A trailing wheel of 360 × 90 mm supports the rear of a field robot, and this fork joins it to the upright leg, a 40 mm steel tube. Measure from the point where the leg's axis meets the fork: the wheel's axle lies 222 below and 80 behind, so the fork leans 20 degrees. At each end of the axle sits a 25 mm steel block, its middle 89 to the side. Its upper face is 223.5 from the datum, measured down the lean. The tyre needs at least 20 mm of clearance for mud. Bumps load the wheel with 1,400 N upwards. It gets wet and scratched by stones, and 50 are wanted a year.

A single bent tube gives crown and both blades with no joint at the corners. Steel S355 can be welded to the leg and the axle blocks.

The tube is 22 × 2, bent twice at a radius of 66, three times its diameter. That leaves 46 mm of straight crown, enough for the 40 mm leg to sit on. The blades stand 178 apart between centre lines, 33 mm clear of the tyre on each side; above it there are 45 mm.

Each blade carries 700 N. At 69 mm from the leg's side that bends the crown with 48 N m: on 577 mm³, 84 MPa. The lean adds twist: 1,400 × sin 20° × 0.236 m is 113 N m, half to each side, or 49 MPa in shear. Together they come to about 120 MPa, a third of the yield strength.

CAD program (OpenSCAD, mm):

```openscad
// Caster fork. Its origin is the middle of the crown; the blades hang to -z.

$fn = 192;

CASTER_D = 360;
TRAIL = 80;
FORK_D = 22;
FORK_WALL = 2;
FORK_HALF = 89;
FORK_R = 66;
FORK_Z = 402;
FORK_END = 25;
FORK_L = norm([FORK_Z - CASTER_D / 2, TRAIL]);

end = FORK_END / 2 - FORK_L;
eps = 0.01;

// Round bar along the fork's centre line; its blades run on past the ends by extra.
module bar(r, extra = 0) {
    bend_x = FORK_HALF - FORK_R;

    // crown
    rotate([0, 90, 0])
        cylinder(r = r, h = 2 * (bend_x + eps), center = true);

    for (side = [0, 1])
        mirror([side, 0, 0]) {
            // bend
            translate([bend_x, 0, -FORK_R])
                rotate([90, 0, 0])
                    rotate_extrude(angle = 90)
                        translate([FORK_R, 0])
                            circle(r = r);
            // blade
            translate([FORK_HALF, 0, end - extra])
                cylinder(r = r, h = -FORK_R - end + extra + eps);
        }
}

difference() {
    bar(FORK_D / 2);
    bar(FORK_D / 2 - FORK_WALL, extra = 1);
}
```
